Each of 20,000 air grippers a year needs a surface for its type and port marks, readable once the gripper is bolted to a robot. The place is a flat, hard anodised aluminium face, 52.8 mm long; along its middle runs a clear strip 11 mm wide, bounded on both sides by the open mouths of switch grooves, into which switches are slid and moved later. The same face can be clamped against a frame, as can the opposite one, which has the same mounting threads, so whatever goes there should add next to no height; hands, traces of grease and -10 to 60 °C are to be expected.

I choose a self-adhesive polyester film, cut on a steel-rule die. Paper would soak up grease, and engraving each housing would add an operation to a finished, coated part. Film can also be printed for each type while the housing stays the same.

The label is 34.5 × 9.4 mm. In the 11 mm strip that leaves 0.8 mm on each side, so a label stuck on slightly askew still does not hang over a groove, where a switch would catch it. Lengthwise there is room to spare, and it need not be lined up with an edge.

At 0.1 mm thick it adds next to no height, yet a housing clamped on this face would rest on the label alone and could rock, and its marks would be hidden. The gripper is therefore best bolted on by the opposite face, which stays bare. A frame that has to take this one needs a groove 12 mm wide and 0.3 mm deep along the middle of its seat, and the marks then cannot be read until the gripper comes off. Corners are rounded to 0.5 mm, because sharp ones lift first when fingers rub over them.

The part in CadQuery (millimetres):

```python
"""Label."""

import cadquery as cq

LABEL_L = 34.5
LABEL_W = 9.4
LABEL_T = 0.1
LABEL_R = 0.5

result = (
    cq.Workplane("XY")
    .rect(LABEL_L, LABEL_W)
    .extrude(LABEL_T)
    .edges("|Z")
    .fillet(LABEL_R)
)
```
